The lower hinge of a prosthetic hip runs at a slant through a fork with upright cheeks. Something must fill the uneven gap between each cheek and the hinge's bush, and take side thrust there.

- Hinge pin: 8 mm, through the hinge's centre, 23.7° off square to the cheeks.
- Inner faces of the cheeks: 18 mm either side of the centre, measured square to them.
- Bush flanges: square to the pin, 15 mm across, outer faces 14.5 mm from the centre along the pin. They turn against this part.
- End play: 0.1 mm a side.
- The recess round the hinge is 16 mm wide.
- Exposed to sweat, no grease.

Two per joint, 400 a year.

One face must be square to the pin and the other flat on the cheek, so this is a sleeve cut off at 23.7°. Along the pin the cheek lies 18 / cos 23.7° = 19.66 mm from the centre. Less 14.5 to the flange and 0.1 of play, that leaves 5.06 mm on the axis.

I turn the sleeve from 316L stainless, which gives the lined flange a smooth face, and mill the slope afterwards. 303 would be easier to cut, but it isn't proof against sweat: its sulphides start pits, and a pitted face would wear the flange's lining. 316L is tougher to turn and wants sharp tools and a steady feed, which is bearable at 400 a year. The outside is 14 mm: it clears the 16 mm recess and covers nearly all of the flange. At that diameter the length runs from 2.0 mm on the short side to 8.1 mm on the long side, so no edge is feather-thin. The bore is 8.1 mm and slips over the pin.

CAD program (FreeCAD, mm):

```python
"""Wedge washer, of 316L stainless. Square to the sloping hinge on one side, flat against the fork's cheek on the other.

The origin is the middle of the square face, 14.6 mm from the hinge's centre; z runs along the pin toward the cheek.
"""

import math
import FreeCAD as App
import Part
from FreeCAD import Vector

END_PLAY = 0.1
PIN_D = 8
FLANGE = 1
FORK_HALF = 18
HINGE_SLOPE, HINGE_SKEW = 17.5, 17
POST_SEAT = 13.5
WEDGE_D = 14


def cos(angle):
    return math.cos(math.radians(angle))


def tan(angle):
    return math.tan(math.radians(angle))


HINGE_AXIS = Vector(-1, -tan(HINGE_SKEW), tan(HINGE_SLOPE)).normalize()  # along the pin, with x square to the cheeks

lean = math.degrees(math.acos(-HINGE_AXIS.x))
middle = FORK_HALF / cos(lean) - POST_SEAT - FLANGE - END_PLAY

piece = Part.makeCylinder(WEDGE_D / 2, 2 * middle)
piece = piece.cut(Part.makeCylinder((PIN_D + 0.1) / 2, 2 * middle))

# everything beyond the cheek
beyond = Part.makeBox(4 * WEDGE_D, 4 * WEDGE_D, 4 * WEDGE_D, Vector(-2 * WEDGE_D, -2 * WEDGE_D, 0))
beyond.Placement = App.Placement(Vector(0, 0, middle), App.Rotation(Vector(0, 1, 0), lean)) * beyond.Placement
piece = piece.cut(beyond)

result = piece
Part.show(result)
```
